This part carries the fibre and lens that read a microplate from above, and moves up and down to suit the plate's height; 1,200 a year. From the optical axis at zero height, 12 mm above a deck, with y to the rear, a ball runner's face lies at y = 13, centred at x = -36 and z = 19, with M3 threads 15 mm apart across and 10 mm in height; a 3.5 mm lead screw, which does not turn, ends in 5 mm of M3 thread at (-51, -3), and a home sensor's 5 mm slot lies at x = -60, y = 13.5 to 20 and z = 12. A 16 mm lens tube with an M12 x 1 spigot, 6 mm long, hangs with its shoulder at z = -13.5 through a fixed 17.2 mm light collar from z = -12 to -8, a 6 mm ferrule 10 mm long comes from above, and fixed faces at z = -7 and, over the runner, 47 must limit the travel to -7 and +9.

Fibre and lens must share one axis and keep it while the head moves. I mill the head from one piece of 6061, with the ferrule's seat bored from above, the M12 thread from below and a 5 mm light bore between them. Black anodising keeps reflections down.

Under the body a boss continues the lens tube at the same 16 mm diameter. At the top of the travel the tube fills the light collar, at the bottom the boss does, and the gap stays 0.6 mm at every height.

A 5.5 mm plate bolts to the runner. It rises to 38 mm, so it meets the upper face after 9 mm; the flat underside meets the lower one after 7 mm. The head is thus its own stop at both ends.

A low arm, also 5.5 mm thick, takes the lead screw's end in an M3 thread of 11 turns, of which it fills 10. It ends in a 2 mm fin, which enters the sensor's slot near the top with 1.5 mm free on each side.

The part in CadQuery (millimetres):

```python
"""Read head."""

import cadquery as cq

PITCH = {3: 0.5, 4: 0.7, 5: 0.8, 6: 1, 12: 1}
CLEAR = {3: 3.4, 4: 4.5, 6: 6.6}
DECK = 134
GUIDES = {12: (8, 13, 27, 45.4, 20, 20, 25), 9: (6.5, 10, 20, 28.9, 10, 15, 20)}  # MGN12H, MGN9C: rail, height, width, length, hole pitches
HEAD_Z = 146
FOCUS = (-7, 9)
COLUMN_FACE = 23
COLUMN_H = 59
Z_RAIL_X = -36
Z_RUNNER_Z = 31
Z_SENSOR = (-60, 24)
LEAD_SCREW = (-51, -3)
SNOUT_D = 16
BOSS_L = 13.5
FERRULE_D = 6
FERRULE_L = 10

HEAD_BACK, HEAD_PLATE, HEAD_H, ARM_T = COLUMN_FACE - GUIDES[9][1], 5.5, 32, 5.5


def tap(body, d, depth):
    """A blind thread in the underside, with the core hole running on above it."""
    body = body.faces("<Z").workplane(origin=(0, 0, 0)).hole(d, depth)
    return body.faces("<Z").workplane(origin=(0, 0, 0)).hole(d - PITCH[d], depth + 3 * PITCH[d])


def ferrule_seat(z, reach):
    """A seat for a fibre ferrule, with the thread for its set screw."""
    seat = cq.Workplane("XY", origin=(0, 0, z)).circle((FERRULE_D + 0.1) / 2).extrude(-FERRULE_L)
    screw = cq.Workplane("XZ", origin=(0, 0, z - FERRULE_L / 2)).circle(3 / 2).extrude(reach)
    return seat.union(screw)


def make_read_head():
    """Body, the plate that bolts to the runner, the arm for the lead screw and the fin for the home sensor."""
    fin = Z_SENSOR[0]
    arm = (
        cq.Workplane("XY")
        .polyline([(fin - 1, -9), (-16, -9), (-16, -12), (16, -12), (16, HEAD_BACK), (-49, HEAD_BACK), (-49, 6), (fin + 1, 6),
                   (fin + 1, COLUMN_FACE - 4), (fin - 1, COLUMN_FACE - 4)])
        .close()
        .extrude(ARM_T)
    )
    arm = arm.edges("|Z").edges(cq.selectors.BoxSelector((fin, 5, -1), (-48, 7, ARM_T + 1))).fillet(3.2)
    arm = arm.edges("|Z").edges(cq.selectors.NearestToPointSelector((-16, -9, ARM_T / 2))).fillet(2.9)

    body = (
        cq.Workplane("XY")
        .polyline([(-16, -12), (16, -12), (16, HEAD_BACK), (-49, HEAD_BACK), (-49, HEAD_BACK - HEAD_PLATE), (-16, HEAD_BACK - HEAD_PLATE)])
        .close()
        .extrude(HEAD_H)
    )
    body = body.edges("|Z").edges(cq.selectors.NearestToPointSelector((-16, HEAD_BACK - HEAD_PLATE, HEAD_H / 2))).fillet(5.5)

    plate_top = DECK + COLUMN_H - HEAD_Z - FOCUS[1]
    plate = cq.Workplane("XY", origin=(-49, HEAD_BACK - HEAD_PLATE, HEAD_H)).box(25, HEAD_PLATE, plate_top - HEAD_H, centered=False)
    snout = cq.Workplane("XY").circle(SNOUT_D / 2).extrude(-BOSS_L)  # as thick as the lens tube, so that the light collar stays filled at any focus
    head = arm.union(body).union(plate).union(snout)

    head = tap(head, 12, 8)
    head = head.cut(cq.Workplane("XY", origin=(0, 0, HEAD_H)).circle(5 / 2).extrude(-(HEAD_H + BOSS_L)))
    head = head.cut(ferrule_seat(HEAD_H, 12))
    head = head.cut(cq.Workplane("XY").center(*LEAD_SCREW).circle(3 / 2).extrude(ARM_T))

    along, across = GUIDES[9][4:6]
    runner_holes = (
        cq.Workplane("XZ", origin=(Z_RAIL_X, HEAD_BACK, Z_RUNNER_Z + DECK - HEAD_Z))
        .rarray(across, along, 2, 2)
        .circle(CLEAR[3] / 2)
        .extrude(HEAD_PLATE)
    )
    return head.cut(runner_holes)


result = make_read_head()
```
